A dumbbell and its unused weights park in this part. Datum: the dumbbell's axis at mid-length; X along, Y across, Z up.

1. At each end it holds five discs of 89 mm radius, between X 71 and 185.5, 9.1 kg in all. They must stay upright when the handle leaves.
2. Each disc slides by a dovetail in a groove of the next one out, which keeps it upright. The outermost disc carries the same dovetail, 7 mm proud and 45 mm wide at its root at Z +89. It narrows by 4 degrees a side down to Z -60; its flanks are undercut by 30 degrees.
3. The grip's radius is 16 mm, and fingers need 35 mm below it. The handle's heads, 80 mm in radius, start at X ±59.5.
4. The base meets it at Z -62: corners (±204.5, ±110.5), ends ±214, waist ±102.5. A lip 2.5 mm high stands 1.45 mm inside that line, leaning to 2.05 mm.
5. The base's floor is at Z -91.5. Its screw cups end at Z -68, at (±165, ±74) and (0, ±60), for 3.5 mm tapping screws.
6. Yearly need: 20,000.

Discs standing on edge need a round floor and something to stop them tipping. Each well has the discs' own radius of 89 mm. Its end wall, at X 186, has a dovetail pocket that holds the lower part of the outermost disc's tongue with 0.6 mm of play and 2 mm of room below its foot.

I mould the part in ABS with 2.5 mm walls. The underside of each well then lies at Z -91.5 and stands on the base's floor, which takes the weight. The outline is widest at the seam, so the outside draws cleanly, and the wells open upward with draft on their end faces.

Between the wells a tray at Z -55 leaves 39 mm under the grip. The deck dips to Z -33.5 at mid-length, so the hand can reach in from the side.

Six posts of 7.2 mm meet the screw cups, with pilot holes of 2.8 mm. The wall is rebated at the seam to clear the base's lip.

The model, in CadQuery:

```python
"""Cradle top."""

import cadquery as cq
from math import cos, radians, sin, tan

HEAD_GAP = 119
HEAD_T = 11
PLATES = 5
PITCH = 23
PLATE_T = 22.5
PLATE_R = 89
GAP = PITCH - PLATE_T
FIRST_X = HEAD_GAP / 2 + HEAD_T + GAP
DRAFT = 1
PLAY = 0.2
TONGUE_W, TONGUE_H, FLANK, FLANK_R, TAPER = 45, 7, 30, 0.6, 4
TONGUE_FOOT = -60
FACE_SLOPE = 0.6
CRADLE_WALL = 2.5
SOLE_Z = -PLATE_R - 2 * CRADLE_WALL
CROWN, CREASE, SEAM = (-10, 187.5, 95, 68, 199), (-35, 198, 109, 101.5, 208), (-62, 204.5, 110.5, 102.5, 214)
CREASE_SAG, DECK_MID, DECK_END = 10.5, -33.5, (190, -16)
WELL_X = (HEAD_GAP / 2 - 1, FIRST_X + PLATES * PITCH)
END_PLAY, END_ROOM = 0.6, 2  # round the outermost tongues
WELL_FLARE, TRAY_Z, DISH_D, DISH_DEPTH = 25, -55, 98, 1.2
POSTS = [(x, side * y) for x, y in ((-165, 74), (0, 60), (165, 74)) for side in (-1, 1)]
POST_Z = -68
POST_D = 7.2
CRADLE_SCREW = (3.5, 13)
STEP_H = 2.5
STEP_LEAN = 0.6


def polar(r, angle, aside=0):
    a = radians(angle)
    return r * cos(a) - aside * sin(a), r * sin(a) + aside * cos(a)


def pins(points, d, z0, z1, taper):
    """A round boss or core pin at each point, d across at z0."""
    height = abs(z1 - z0)
    tip = d / 2 - height * tan(radians(taper))
    cones = [
        cq.Solid.makeCone(d / 2, tip, height, cq.Vector(x, y, z0), cq.Vector(0, 0, z1 - z0))
        for x, y in points
    ]
    return cq.Workplane(obj=cq.Compound.makeCompound(cones))


def wedge(wider, foot, top):
    """The outline of the tongue's root, wider by so much a side."""
    low, high = (TONGUE_W / 2 + wider - (PLATE_R - y) * tan(radians(TAPER)) for y in (foot, top))
    return cq.Workplane("XY").polyline([(-low, foot), (low, foot), (high, top), (-high, top)]).close()


def tongue_face(play=0):
    return cq.Plane((0, PLATE_R, TONGUE_H + play), (1, 0, 0), (0, -tan(radians(FACE_SLOPE)), 1))


def dovetail(play, top, deeper):
    """The tongue's body on z = 0, with play at its flanks and face; deeper moves its face and foot out."""
    high, foot = TONGUE_H + play + deeper + 2, TONGUE_FOOT - deeper
    foot_plane = cq.Plane((0, foot, 0), (1, 0, 0), (0, -1, -tan(radians(DRAFT))))
    return (
        wedge(high * tan(radians(FLANK)) + play, foot - high, top + high)
        .extrude(high, taper=FLANK)
        .mirror("XY")
        .translate((0, 0, high))
        .cut(cq.Workplane(tongue_face(max(play, deeper))).rect(500, 500).extrude(50))
        .faces(">Z")
        .edges("not |X")
        .fillet(FLANK_R)
        .cut(cq.Workplane(foot_plane).rect(500, 500).extrude(100))
    )


def ring(z, x, y, waist, end, inset=0, sag=0):
    """The cradle's outline at one height: waisted sides and bowed ends."""
    x, y, waist, end = x - inset, y - inset, waist - inset, end - inset
    return (
        cq.Workplane("XY", origin=(0, 0, z))
        .moveTo(-x, -y)
        .threePointArc((0, -waist, -sag), (x, -y))
        .threePointArc((end, 0), (x, y))
        .threePointArc((0, waist, -sag), (-x, y))
        .threePointArc((-end, 0), (-x, -y))
        .wire()
        .val()
    )


def seam_step(inset, height, lean=STEP_LEAN):
    """What lies within the step that keeps the top's wall in line with the base's."""
    upper = ring(*SEAM, inset + lean).moved(cq.Location((0, 0, height)))
    return cq.Workplane(obj=cq.Solid.makeLoft([ring(*SEAM, inset), upper], True))


def hull(inset=0):
    """The cradle top's outer form, under its saddle-shaped deck."""
    drop, (x, z) = cq.Location((0, 0, -inset / 3)), DECK_END
    radius = (x**2 + (z - DECK_MID) ** 2) / (2 * (z - DECK_MID))
    rings = [
        ring(*SEAM, inset),
        ring(*CREASE, inset, CREASE_SAG).moved(drop),
        ring(*CROWN, inset).moved(drop),
    ]
    deck = (
        cq.Workplane("XZ", origin=(0, 2 * SEAM[2], 0))
        .center(0, DECK_MID + radius)
        .circle(radius + inset)
        .extrude(4 * SEAM[2])
    )
    return cq.Workplane(obj=cq.Solid.makeLoft(rings, True)).cut(deck)


def wells(grow=0):
    """The room for the plates and the outer tongues, with the dished tray between the heads."""
    r = PLATE_R + grow
    (y, z), (lip_y, lip_z) = polar(r, -WELL_FLARE), polar(r, -WELL_FLARE, r / 2)
    trough = (
        cq.Workplane("YZ", origin=(-SEAM[4], 0, 0))
        .moveTo(-y, z)
        .threePointArc((0, -r), (y, z))
        .lineTo(lip_y, lip_z)
        .lineTo(-lip_y, lip_z)
        .close()
        .extrude(2 * SEAM[4])
    )
    inner, outer, low, lean = WELL_X[0] - grow, WELL_X[1] + grow, SOLE_Z, tan(radians(DRAFT))
    half = [(inner - (TRAY_Z - low) * lean, TRAY_Z - grow), (inner, low), (outer, low), (outer - low * lean, 0)]
    side_view = (
        cq.Workplane("XZ", origin=(0, 2 * r, 0))
        .polyline(half + [(-px, pz) for px, pz in reversed(half)])
        .close()
        .extrude(4 * r)
    )
    body = trough.intersect(side_view).union(
        pins([(0, 0)], DISH_D + 2 * grow, TRAY_Z - grow, TRAY_Z - grow - DISH_DEPTH, 30)
    )
    tongue = dovetail(END_PLAY + grow / cos(radians(FLANK)), 0, END_ROOM + grow).val()
    for side in (-1, 1):  # a dovetail in each end wall keeps the parked plates upright and in line
        at = cq.Plane((side * (WELL_X[1] - GAP), 0, 0), (0, side, 0), (side, 0, 0)).location
        body = body.union(cq.Workplane(obj=tongue.moved(at)))
    return body


well_walls = wells(CRADLE_WALL)
above_seam = cq.Workplane("XY", origin=(0, 0, SEAM[0])).box(600, 400, 150, centered=(True, True, False))

result = (
    hull()
    .cut(hull(CRADLE_WALL).cut(well_walls))
    .cut(seam_step(CRADLE_WALL / 2, STEP_H + PLAY).cut(well_walls))
    .union(well_walls.cut(above_seam))
    .union(pins(POSTS, POST_D, POST_Z, TRAY_Z + 10, -0.6))
    .cut(wells())
    .cut(pins(POSTS, 0.8 * CRADLE_SCREW[0], POST_Z, TRAY_Z + 10, 0.6).cut(wells(0.7 * CRADLE_WALL)))
)
```
